- Carries torque along the inside of a robot's forearm, between two splined end pieces whose facing shoulders are 419 mm apart.
- The end pieces are alloy steel with a 40 mm bore. Each will get a short centring spigot to suit the tube, and is joined to it for good.
- 57 N m at the peak, either way, up to 1,500 rpm.
- A second shaft, 25 mm across, turns inside at another speed.
- In assembly the forearm is slid over the tube through an opening of 58 mm.
- Greased, enclosed. 200 a year.

The 58 mm opening sets the outside and the end pieces' 40 mm bore sets the inside. Precision tube of 50 × 3 fits between them. It passes the opening with 4 mm to spare all round, and its 44 mm bore leaves the spigots a wall of 2 mm.

Strength asks little. 57 N m over 9.8 cm³ is about 6 MPa in shear, and the tube winds up by only 0.07°. A solid shaft is ruled out by the one inside, which here keeps 9.5 mm of air.

S355 itself welds readily, though the alloy steel end pieces have to be preheated. The stock tube is straight and round enough to be used as it comes. So the part is simply sawn to 419 mm. The ends are welded in on a mandrel, which keeps both splines on one axis.

The model, in CadQuery:

```python
"""J5 drive tube, along Z. Z counts from the robot's elbow, so the tube lies from 490 to 909."""

import cadquery as cq

FOREARM_REACH = 1225
J4_REDUCER_FACE = 74
J4_X = 350
FOREARM_X = J4_X + J4_REDUCER_FACE
J5_STUB_COLLAR = -247
TUBE_FLOAT = 3
TUBE_END = 66
J5_TUBE = (50, 44, FOREARM_X, FOREARM_REACH + J5_STUB_COLLAR - TUBE_FLOAT)  # outside, bore, and from, to over both end pieces, which take TUBE_END each

outside, bore, start, end = J5_TUBE

result = (
    cq.Workplane("XY")
    .workplane(offset=start + TUBE_END)
    .circle(outside / 2)
    .circle(bore / 2)
    .extrude(end - start - 2 * TUBE_END)
)
```
